This is the white cover that a user lifts to reach a robot vacuum's dust bin. Heights count from the flat shell under it, other places from the body's centre. A fixed rim of 158.5 mm radius surrounds its rear, up to 13 mm behind the centre. From 6 mm behind forward, the bumper's rim of 161.3 mm radius flanks it, and gives 3 mm rearward and 2 mm to either side when it is knocked. A front panel 3.4 mm high ends in a straight edge 68.35 mm ahead, and a turret ring of 43 mm radius stands 68 mm ahead. Two polycarbonate hinge arms, 81 mm to either side, end in feet 10 mm wide, 13 mm long and 1.2 mm thick, from 51 to 64 mm ahead, their tops 1.4 mm up. The shell is open over the bin, whose handle rises 1 mm within 50 mm to either side, from 31 to 60 mm behind, or from 53 to 81 mm behind when it is laid to the rear. A 6 × 1.5 mm magnet lies flush in the shell 146 mm behind and should hold the lid shut. A scoop in shell and rim, 67 mm wide and 7 mm deep, lets fingers under the lid's rear edge. It opens 95°; people lean on it. 300,000 a year.

A wide, visible cover that people lean on wants a tough plastic. Polycarbonate also lets the hinge feet be welded on, so no screw shows.

The lid follows its fixed neighbours with gaps of 0.5 to 0.7 mm. It stays 3.5 mm off the bumper's rim, which needs room to give. Its top is level with the front panel. Most of it is 3.2 mm thick, so its underside lies 0.2 mm above the shell. When someone presses on it, the shell soon backs it, except over the bin. A skirt 1.4 mm wide round the arc rests on the shell.

Pockets 1.2 mm deep leave 2 mm of plate over the bin's handle and the hinge feet. The handle's pocket spans 103 × 56 mm and ends 84 mm behind, as the handle can be laid either way. A pocket that ends 62 mm behind suits only a handle that is laid ahead: laid to the rear, its bail rises 0.65 mm, meets the underside by 0.45 mm, and the lid doesn't shut. In the longer pocket the bail has 0.75 mm to spare above it and 3 mm behind. Under a leaning hand the plate there can sag 5 mm before the bin's cover backs it. Across the shell's 61 mm opening that strains it by about 12 × 5 × 1 / 61² = 1.6%, and polycarbonate yields near 6%. A blind hole of 6.1 mm takes the lid's own magnet, 0.2 mm from its partner, with 1.7 mm of plastic above it.

All pockets open downward, so the mould needs no slides. The gate sits on the rear edge.

The model, in OpenSCAD:

```openscad
// Lid. X points to the right and Y ahead from the body's centre; Z counts from the floor, so the flat shell lies at 74.6.

$fn = 360;
eps = 0.01;

SIDES = [1, -1];  // right, left
SHELL_TOP = 74.6;
LID_R = 157.8;
LID = 76;
LID_TOP = 78;
SEAM = 0.7;
LIDAR = [0, 68];
TURRET_RING_R = 43;
HINGE_X = 81;
HINGE_Y = 82;
HINGE_WIDE = 10;
HINGE_R = 18;
MAGNET = [0, -146];
MAGNET_THICK = 1.5;
BIN_Y = [-84.6, -28];
HANDLE_X = 44.5;
HANDLE_REACH = 25;  // from the handle's pins to the far edge of its bail, which can be laid ahead or to the rear

BIN_MIDDLE = (BIN_Y[0] + BIN_Y[1]) / 2;
RIM = 1.4;
RIM_STEP = 0.2;
EDGE_R = 1;

module rect(x0, x1, y0, y1, r = 0) {
    offset(r = r) offset(delta = -r)
        translate([x0, y0]) square([x1 - x0, y1 - y0]);
}

// The white top, with a low rim around its underside
module top_disc() {
    rotate_extrude()
        polygon(concat(
            [
                [0, SHELL_TOP + RIM_STEP],
                [LID_R - RIM, SHELL_TOP + RIM_STEP],
                [LID_R - RIM, SHELL_TOP],
                [LID_R, SHELL_TOP]
            ],
            [for (a = [0 : 5 : 90])
                [LID_R - EDGE_R + EDGE_R * cos(a), LID_TOP - EDGE_R + EDGE_R * sin(a)]],
            [[0, LID_TOP]]
        ));
}

module handle() {
    rect(-HANDLE_X - 7, HANDLE_X + 7, BIN_MIDDLE - HANDLE_REACH - 3, BIN_Y[1], 3);
}

module feet() {
    for (side = SIDES)
        translate([side * HINGE_X, HINGE_Y - HINGE_R + 2.9])
            square([HINGE_WIDE + 0.2, 32], center = true);
}

difference() {
    top_disc();

    // the seam beside the turret, and the turret's ring
    translate([0, 0, SHELL_TOP - 1])
        linear_extrude(LID_TOP - SHELL_TOP + 2) {
            rect(-250, 250, LIDAR[1] - SEAM / 2, 250);
            translate(LIDAR) circle(TURRET_RING_R + 0.5);
        }

    // pockets for the handle and the hinges' feet
    translate([0, 0, SHELL_TOP - eps])
        linear_extrude(LID - SHELL_TOP + eps) {
            handle();
            feet();
        }

    // magnet
    translate([MAGNET[0], MAGNET[1], SHELL_TOP - eps])
        cylinder(d = 6.1, h = RIM_STEP + MAGNET_THICK + eps);
}
```
